- Limits a robot's waist. The turret must turn 180° each way from centre, then stop within 5°.
- Datum: pivot axis, on the top face of a boss in the fixed base, 366 mm from the waist axis.
- Boss: bore of 38 mm, 50 mm deep, with an M16 thread below it. A shoulder screw, 20 mm across and 80 mm long under its head, keeps the part down.
- Turret peg: 32 mm across, on a 280 mm radius about the waist, hanging to 41 mm above the datum. The turret's underside is at 88 mm.
- Side blocks: vertical corners of 9 mm radius, centred 52 mm toward the waist and 63 mm to either side, up to 21 mm high.
- Keep 240 mm from the waist axis.
- Load: 28 kN from the peg, either way. Uncovered, indoor, dusty.
- Yearly need: 150.

A fixed post would stop the peg about 7° early, so this one swings. The peg pushes it aside until its 40 mm wide arm meets a side block, at about 30°. The post has then moved far enough for the turret to stop between 2 and 3° past 180°.

The post is 34 mm across and 48 mm tall, 94.5 mm from the pivot, and overlaps the peg by 37 mm. At its root, 28 kN × 29.6 mm / 3860 mm³ gives 215 MPa.

The peg pushes well above the blocks and tips the dog. A journal 49 mm long takes that in the boss, at 1390 N m / 4900 mm³ = 284 MPa, so the screw only keeps the dog down. The arm is 29.8 mm thick, which leaves 0.2 mm under the screw's head.

Post, arm and journal are milled in one piece from 42CrMo4 flat bar, already tempered to 30 HRC. No joint sits between post and journal, and nothing distorts afterwards.

CAD program (FreeCAD, mm):

```python
"""Stop dog."""

import FreeCAD as App
import Part
from FreeCAD import Vector

DOG_T = 29.8
DOG_LENGTH = 92
DOG_R = 20
DOG_POST, DOG_POST_X = (34, 48), -94.5  # diameter, height; from the pivot, which leaves the post 0.5 short of the arm's tip
DOG_JOURNAL = (38, 50)  # stands in the base and takes the blow off the screw: diameter, depth of its seat
DOG_SCREW = (20, 80, 16, 22)  # ISO 7379, which only keeps the dog down: shoulder, its length, thread, its length
SLIP = 0.04


def rounded_rectangle(x0, x1, y0, y1, r):
    """The face of a rectangle with rounded corners, at z = 0."""
    centres = [(x1 - r, y1 - r), (x0 + r, y1 - r), (x0 + r, y0 + r), (x1 - r, y0 + r)]
    arcs = [Part.makeCircle(r, Vector(x, y, 0), Vector(0, 0, 1), 90 * k, 90 * (k + 1)) for k, (x, y) in enumerate(centres)]
    edges = []
    for arc, following in zip(arcs, arcs[1:] + arcs[:1]):
        end, start = arc.valueAt(arc.LastParameter), following.valueAt(following.FirstParameter)
        edges += [arc, Part.LineSegment(end, start).toShape()]
    return Part.Face(Part.Wire(edges))


DOG_SHANK = (DOG_JOURNAL[0] - 2 * SLIP, DOG_JOURNAL[1] - 1)  # diameter, length

arm = rounded_rectangle(-DOG_LENGTH - DOG_R, DOG_R, -DOG_R, DOG_R, DOG_R - 0.05).extrude(Vector(0, 0, DOG_T))
post = Part.makeCylinder(DOG_POST[0] / 2, DOG_POST[1], Vector(DOG_POST_X, 0, DOG_T))
shank = Part.makeCylinder(DOG_SHANK[0] / 2, DOG_SHANK[1], Vector(0, 0, -DOG_SHANK[1]))
screw_hole = Part.makeCylinder((DOG_SCREW[0] + 0.5) / 2, DOG_T + DOG_SHANK[1], Vector(0, 0, -DOG_SHANK[1]))

dog = arm.multiFuse([post, shank]).removeSplitter().cut(screw_hole)

result = dog
Part.show(result)
```
